Needed, 400 a year: the sliding rod of an electric actuator, which carries 650 N both ways and 2.2 kN in a stall. Its rear end, the datum, butts on a ball nut's nose inside a carrier with 9.5 mm of M26 x 1.5 thread followed by a 28 mm pilot. The 16 mm ball screw runs inside the rod, with a 19.5 mm bush on its tip. Outside, the rod slides in a 28 mm PTFE-lined bush and under a polyurethane wiper. An end fitting with an M22 x 1.5 shank, 16 mm long, seats its shoulder 341 mm ahead of the datum. The rod stands in open factory air from -10 to 60 °C.

The screw's tip bush fixes the inside: a 20 mm bore clears it by 0.25 mm all round. The rod therefore starts as stainless tube, which saves drilling 341 mm. Type 304 needs no plating that the wiper could wear through. The outside is ground to 27.96 mm and polished, to spare bush and wiper.

At the rear, 7.5 mm of M26 thread ends in a relief 2.5 mm wide, so that the thread can run out before the full diameter enters the pilot. This relief is the weakest place. It is 23.8 mm across over the 20 mm bore, or 131 mm², and a stall loads it with 2,200 / 131 = 17 MPa.

The front is tapped M22 x 1.5 for 19 mm, which lets the fitting's 16 mm shank seat on its shoulder and not on the end of the thread.

CAD program (build123d, mm):

```python
"""Thrust rod."""

from build123d import *

STROKE = 300
OVERRUN = 1  # from each end of the working stroke to its bumper
COVER_T = 25
HOUSING_T = 45
TUBE_X = COVER_T + HOUSING_T
FRONT_X = 163 + STROKE
THREAD_EDGE = 1
LEAD_IN = 0.5
FINE_PITCH = 1.5
REAR_SPIGOT = 6
BUMPER_T = 3
NUT_L = 30
NUT_NOSE = 12
NUT_THREAD = 26
CARRIER_X = TUBE_X + REAR_SPIGOT + BUMPER_T + OVERRUN
SKIRT_L = 5
NUT_SEAT = SKIRT_L + NUT_L
ROD_D = 27.96
ROD_PROUD = 15
ROD_BORE, ROD_THREAD_L, RELIEF_L, RELIEF_DEPTH = 20, 10, 2.5, 1.1
ADAPTER_HEAD = 10
ADAPTER_THREAD = 22
ROD_TAP_L = 19
ROD_X = CARRIER_X + NUT_SEAT + NUT_NOSE
ADAPTER_X = FRONT_X + ROD_PROUD - ADAPTER_HEAD
ROD_L = ADAPTER_X - ROD_X


def rims(part, d, *levels):
    """The full circles of that diameter at these heights."""
    circles = part.edges().filter_by(GeomType.CIRCLE).filter_by(lambda e: e.is_closed)
    return [e for e in circles if abs(2 * e.radius - d) < 1e-4 and any(abs(e.arc_center.Z - z) < 1e-4 and abs(e.center().Z - z) < 1e-4 for z in levels)]


def half_section(*points):
    """A sketch to revolve about z, from its corners (diameter, z)."""
    with BuildSketch(Plane.XZ) as section:
        with BuildLine():
            Polyline([(d / 2, z) for d, z in points], close=True)
        make_face()
    return section.sketch


with BuildPart() as rod:
    root = NUT_THREAD - 2 * RELIEF_DEPTH
    revolve(half_section((ROD_BORE, 0), (NUT_THREAD, 0), (NUT_THREAD, ROD_THREAD_L - RELIEF_L), (root, ROD_THREAD_L - RELIEF_L),
                         (root, ROD_THREAD_L), (ROD_D, ROD_THREAD_L), (ROD_D, ROD_L), (ROD_BORE, ROD_L)), Axis.Z)
    with Locations((0, 0, ROD_L)):
        Hole(ADAPTER_THREAD / 2, ROD_TAP_L)
        Hole((ADAPTER_THREAD - FINE_PITCH) / 2, ROD_TAP_L + 3 * FINE_PITCH)
    chamfer(rims(rod, NUT_THREAD, 0), THREAD_EDGE)
    chamfer(rims(rod, ROD_D, ROD_THREAD_L, ROD_L) + rims(rod, ROD_BORE, 0), LEAD_IN)

result = rod.part
```
